This part joins an electric hand and forearm to a wearer's stump, without a harness. Heights count down from the wrist face; x points to the thumb, y to the palm.
- Stump, from a scan: 70 mm across at the elbow (x 40, 210 down), 45 mm near its end, which stays below 41. The elbow must bend, and its point needs relief.
- 3.5 mm foam lines the elbow end; a 1 mm knit sleeve covers the outside.
- Forearm shell: lands on a face 33 down with three M3 screws at (9, ±9.3) and (−6, 11.5). One M2 screw enters from the little-finger side, 113.5 down.
- Two muscle sensors, 18 × 27 × 3 mm, at (7.5, ±36.5), 200.5 down, facing inward, with their backs 2.8 mm inward of these points and turned 27° toward the little-finger side. Each has a cover with two M2 screws, 32.6 mm apart, and a 3 mm lead in a push-in rubber grommet, 5.6 mm across and 10 mm long.
- Load: 4.3 N m about the elbow; 16 N of pull.
- Sweat, daily wear.
- 100 a year, each different.

Every stump differs, so tooling is out. The socket is printed in PA12 powder straight from the scan, upright and without supports. Nylon lets the wings flex when the arm is put on.

- The wall is 2.6 mm. Two wings and a strap reach round the elbow and carry the pull. The crook is cut away for bending, and a window, about 11 mm high between its beads, frees the elbow's point.
- Cut edges would be sharp and weak, so brim and window end in a 5.6 mm round bead.
- The closed end is 8 mm thick, which holds three M3 inserts in holes 6 mm deep without breaking through to the stump.
- The side screw's boss stands outward, so that the inside stays smooth.
- Each sensor sits in a frame with a lip on the skin side. The lip stops the sensor, while its contacts reach through. A mound outside takes the cover, its inserts and a 5.4 mm hole for the lead.

The model, in CadQuery:

```python
"""Socket."""

import math
import cadquery as cq

PLAY = 0.3  # between printed faces that move
FIT = 0.2  # between printed faces that nest
LEAD_IN = 0.3
FAR = 60  # overrun of cuts
M2_INSERT = 3
M3_INSERT = 4
M3_INSERT_L = 4
M2_INSERT_L = 3
SOCKET_END = -33
SOCKET_SCREWS, SIDE_SCREW_Z = [(9, 9.3), (9, -9.3), (-6, 11.5)], -113.5
SIDE_BOSS_D, SIDE_BOSS_X = 6.5, -17.7  # the face of the socket's boss
GROMMET_L = 10
LEAD_HOLE = 5.4
SOCKET_ROWS = [
    (-258, 20, 100, -35.5, 35.5, 2.3, 2.3),
    (-246, 7, 100, -38, 38, 2.3, 2.3),
    (-233, -4, 96, -40.5, 40.5, 2.3, 2.3),
    (-217, -13.5, 86, -42, 42, 2.15, 2.15),
    (-195, -17, 74, -42, 42, 2, 2),
    (-174, -16.5, 66, -40.5, 40.5, 2, 2),
    (-154, -16.5, 58, -38, 38, 2, 2),
    (-132, -16.5, 50.5, -35, 35, 2, 2),
    (-96, -16.5, 44, -30.5, 30.5, 2.1, 2.1),
    (-61, -16.5, 39.7, -27, 27, 2.1, 2.1),
    (-46, -16.3, 36.8, -25, 25, 2.1, 2.1),
    (SOCKET_END, -15, 30, -22.5, 22.5, 2.1, 2.1),
]
ELBOW_AT = (40, 0, -210)
ELBOW_RIM = [(72, -168), (62, -180), (60.5, -195), (63.5, -212.5), (68.5, -227.5), (68, -240), (59, -248.5), (42, -252.5), (24, -252), (8, -250.5)]
ELBOW_WINDOW, BEAD_R, BEAD_DEPTH = (38, -236.5, 8.5), 2.8, 1.4  # the window's round end; brim and window are rolled outward into a bead along these lines
SLEEVE_T = 1
SLEEVE_START = -36
SOCKET_T = 2.6
SOCKET_FLOOR = 8
SOCKET_SKIN = SLEEVE_T + 0.08
ELECTRODE_AT, ELECTRODE_WAY = (7.5, 36.5, -200.5), (-0.45, 0.9, -0.05)  # levels count outward from here
MOUND_ROWS = [(-9, -19, 19, -23, 23, 3.5, 3.5), (-3, -16.5, 16.5, -22.3, 22.3, 3.5, 3.5), (1, -13.5, 13.5, -21.3, 21.3, 3.5, 3.5), (3.4, -10, 10, -18.8, 18.8, 3.5, 3.5)]
ELECTRODE = (18, 27, 3)
ELECTRODE_BACK = -2.8
SENSOR_LIP = 0.9
SENSOR_LIFT = 0.7
SENSOR_FRAME, COVER_RIM, COVER_EAR, COVER_SCREW_Y = (22, 39), 1.3, 6.4, 16.3
LEAD_ENTRY, LEAD_ENTRY_WAY = (7, 13.5, -4.3), (0.1, 0.9, 0.45)  # from the sensor outward


def sin(degrees):
    return math.sin(math.radians(degrees))


def cos(degrees):
    return math.cos(math.radians(degrees))


def facing(origin, way):
    """A place whose z looks along way."""
    return cq.Location(cq.Plane(origin, normal=way))


def placed(shape, places):
    """Copies of a shape, one at each place."""
    return cq.Compound.makeCompound([shape.moved(at) for at in places])


def post(d, length):
    """A cylinder along z; backward if the length is negative."""
    return cq.Workplane("XY").circle(d / 2).extrude(length).val()


def seat(d, depth, size=LEAD_IN):
    """The room of a hole with a lead-in, for inserts and pins; it runs against z."""
    profile = [(0, 0), (d / 2 + size, 0), (d / 2, -size), (d / 2, -depth), (0, -depth)]
    return cq.Workplane("XZ").polyline(profile).close().revolve(360, (0, 0), (0, 1)).val()


def outline_at(z, x0, x1, y0, y1, n_back, n_palm, widest):
    """Two half superellipses that meet at the widest line."""
    x, half, edges = (x0 + x1) / 2, (x1 - x0) / 2, []
    for high, n in ((y0 - widest, n_back), (y1 - widest, n_palm)):
        turns = [k * 180 / 400 for k in range(401)]
        fine = [cq.Vector(x + half * math.copysign(abs(cos(t)) ** (2 / n), cos(t)), widest + high * (sin(t) ** (2 / n) if 0 < t < 180 else 0), z) for t in turns]
        run = [0]
        for a, b in zip(fine, fine[1:]):
            run.append(run[-1] + (b - a).Length)
        points = [fine[0]]
        for k in range(1, 14):
            s = run[-1] * k / 14
            i = sum(r <= s for r in run) - 1
            points.append(fine[i] + (fine[i + 1] - fine[i]) * ((s - run[i]) / (run[i + 1] - run[i])))
        points.append(fine[-1])
        ways = [cq.Vector(0, math.copysign(run[-1] / 14, way * high), 0) for way in (1, -1)]
        edges.append(cq.Edge.makeSpline(points, tangents=ways, parameters=list(range(15)), scale=False))
    return cq.Wire.assembleEdges(edges)


def even(rows, count):
    """Rows at even steps, on curves that pass through the given ones and never overshoot them."""
    steps = [math.hypot(b[0] - a[0], max(abs(v - u) for u, v in zip(a[1:5], b[1:5]))) for a, b in zip(rows, rows[1:])]
    rates = [[(v - u) / h for u, v in zip(a, b)] for a, b, h in zip(rows, rows[1:], steps)]
    slopes = [rates[0], *([2 * p * q / (p + q) if p * q > 0 else 0 for p, q in zip(a, b)] for a, b in zip(rates, rates[1:])), rates[-1]]
    out = []
    for i in range(count):
        s, k = i * sum(steps) / (count - 1), 0
        while k < len(steps) - 1 and s > steps[k]:
            s, k = s - steps[k], k + 1
        t, h = s / steps[k], steps[k]
        out.append([(1 + 2 * t) * (1 - t) ** 2 * a + t * (1 - t) ** 2 * h * p + t * t * (3 - 2 * t) * b + t * t * (t - 1) * h * q for a, b, p, q in zip(rows[k], rows[k + 1], slopes[k], slopes[k + 1])])
    return out


def body(rows, wall=0, widest=0, count=16):
    """A smooth solid along z through the rows, or the one that lies a wall inside it."""
    rows = even(rows, count)
    near = [(rows[max(k - 1, 0)], rows[min(k + 1, count - 1)]) for k in range(count)]
    inner = [(r[0], *(r[i] + wall * math.hypot(1, (b[i] - a[i]) / (b[0] - a[0])) * (1 if i % 2 else -1) for i in range(1, 5)), *r[5:]) for r, (a, b) in zip(rows, near)]
    return cq.Solid.makeLoft([outline_at(*r, widest) for r in inner])


def socket_body(wall=0):
    return body(SOCKET_ROWS, wall, count=22)


SOCKET_SEATS = [cq.Location((x, y, SOCKET_END)) for x, y in SOCKET_SCREWS]
SIDE_INSERT = facing((SIDE_BOSS_X, 0, SIDE_SCREW_Z), (-1, 0, 0))
ELECTRODES = [cq.Location(cq.Plane((x, side * y, z), (-side * v, u, 0), (u, side * v, w))) for (x, y, z), (u, v, w) in [(ELECTRODE_AT, ELECTRODE_WAY)] for side in (-1, 1)]
COVER_SEAT = ELECTRODE_BACK + SENSOR_LIFT
COVER_INSERTS = [cq.Location((0, side * COVER_SCREW_Y, COVER_SEAT)) for side in (-1, 1)]  # about a sensor
LEAD_ENTRIES = [at * facing(*[(side * x, y, z) for x, y, z in (LEAD_ENTRY, LEAD_ENTRY_WAY)]) for side, at in zip((1, -1), ELECTRODES)]
GROMMETS = [at * cq.Location((0, 0, 3.2)) for at in LEAD_ENTRIES]  # each from its inner end


def elbow_cut():
    """The elbow's opening and the window over its point."""
    x, z, r = ELBOW_WINDOW
    opening = (
        cq.Workplane("XY")
        .spline(ELBOW_RIM)
        .lineTo(ELBOW_RIM[-1][0], -270)
        .lineTo(2 * FAR, -270)
        .lineTo(2 * FAR, ELBOW_RIM[0][1])
        .close()
        .val()
    )
    window = cq.Wire.makePolygon([cq.Vector(x, z, 0), cq.Vector(0, z, 0), cq.Vector(-x, z, 0)]).offset2D(r)[0]
    upright = cq.Location(cq.Plane.named("XZ"))
    faces = [cq.Face.makeFromWires(wire).clean().moved(upright) for wire in (opening, window)]
    *halves, last = [cq.Solid.extrudeLinear(face, cq.Vector(0, y, 0)) for face in faces for y in (-FAR, FAR)]
    return last.fuse(*halves).clean()


def rim_lines():
    """The two closed lines round the brim and round the window."""
    core = socket_body(BEAD_DEPTH).cut(elbow_cut()).clean()
    cut_faces = [face for face in core.Faces() if face.geomType() != "BSPLINE" and face.Center().z < SLEEVE_START]
    edges = [edge for face in cut_faces for edge in face.Edges()]
    return cq.Wire.combine([edge for edge in edges if sum(edge.isSame(other) for other in edges) == 1], 0.01)


def bead(line, r, count=24):
    """A ring of round section along a closed line, lofted in two halves."""
    points = [line.positionAt((k + 0.5) / (2 * count)) for k in range(2 * count)]
    ways = [(after - before).normalized() for before, after in zip(points[-1:] + points, points[1:] + points[:1])]
    rings = [cq.Workplane(cq.Plane(at, way.cross((at - cq.Vector(*ELBOW_AT)).cross(way)), way)).circle(r).val() for at, way in zip(points, ways)]
    halves = [cq.Solid.makeLoft(run) for run in (rings[: count + 1], rings[count:] + rings[:1])]
    return cq.Solid.makeSolid(cq.Shell.makeShell([max(half.Faces(), key=lambda face: face.Area()) for half in halves]))


RIM_LINES = rim_lines()


def beads(r=BEAD_R):
    return [bead(line, r) for line in RIM_LINES]


def mound(wall=0):
    """What the sleeve shows of a sensor's housing, or the solid that lies a wall under it."""
    return body([(z - wall, x0 + wall, x1 - wall, y0 + wall, y1 - wall, *n) for z, x0, x1, y0, y1, *n in MOUND_ROWS], count=8)


def cover_blank(grow, height):
    """The cover's outline, raised from its seat."""
    w, h, _ = ELECTRODE
    ear = COVER_EAR + 2 * grow
    ears = cq.Workplane("XY", origin=(0, 0, COVER_SEAT)).slot2D(2 * COVER_SCREW_Y + ear, ear, 90).extrude(height)
    return (
        cq.Workplane("XY", origin=(0, 0, COVER_SEAT))
        .rect(w + 2 * (COVER_RIM + grow), h + 2 * (COVER_RIM + grow))
        .extrude(height)
        .edges("|Z")
        .fillet(2 + grow)
        .union(ears)
    )


(w, h, t), lip = ELECTRODE, ELECTRODE_BACK - ELECTRODE[2]
UPWARD = (True, True, False)

room = cq.Workplane(obj=socket_body(SOCKET_SKIN + SOCKET_T)).cut(
    cq.Workplane("XY", origin=(0, 0, SOCKET_END - SOCKET_FLOOR)).box(2 * FAR, 2 * FAR, SOCKET_FLOOR - SOCKET_END, centered=UPWARD)
)

wall = cq.Workplane(obj=socket_body(SOCKET_SKIN)).union(placed(mound(SOCKET_SKIN), ELECTRODES)).cut(room)
for ring in beads(BEAD_R - FIT):  # trims it at brim and window
    wall = wall.cut(ring)

# round a sensor; it stays under the liner's face
frame = (
    cq.Workplane("XY", origin=(0, 0, lip - SENSOR_LIP))
    .rect(*SENSOR_FRAME)
    .extrude(t + SENSOR_LIP)
    .edges("|Z")
    .fillet(4)
    .faces("<Z")
    .edges()
    .fillet(SENSOR_LIP)
)

pocket = (
    cover_blank(FIT, 10)
    .union(cq.Workplane("XY", origin=(0, 0, lip)).box(w + 2 * PLAY, h + 2 * PLAY, 2 * t, centered=UPWARD))
    .union(cq.Workplane("XY", origin=(0, 0, lip - t)).box(w - 3, h - 3, t, centered=UPWARD))
)

socket = cq.Workplane(obj=max(wall.solids().vals(), key=lambda solid: solid.Volume()))
for ring in beads():
    socket = socket.union(ring)
socket = (
    socket.cut(placed(seat(M3_INSERT, M3_INSERT_L + 2), SOCKET_SEATS))
    .union(placed(post(SIDE_BOSS_D, -3.5), [SIDE_INSERT]))  # stands outward, so that the wall stays smooth on the stump
    .cut(placed(seat(M2_INSERT, M2_INSERT_L + 0.7), [SIDE_INSERT]))
    .union(placed(frame.val(), ELECTRODES))
    .cut(placed(pocket.val(), ELECTRODES))
    .cut(placed(seat(M2_INSERT, M2_INSERT_L + 0.7), [at * bush for at in ELECTRODES for bush in COVER_INSERTS]))
    .cut(placed(post(LEAD_HOLE, 2 * GROMMET_L), [at * cq.Location((0, 0, -FIT)) for at in GROMMETS]))
)
passage = cq.Workplane("XY").box(LEAD_HOLE + FIT, 8, t + SENSOR_LIFT + FIT, centered=UPWARD).val()
for side, at in zip((1, -1), ELECTRODES):  # the lead and its plug pass here
    socket = socket.cut(placed(passage, [at * cq.Location((side * LEAD_ENTRY[0], h / 2, lip))]))

result = socket
```
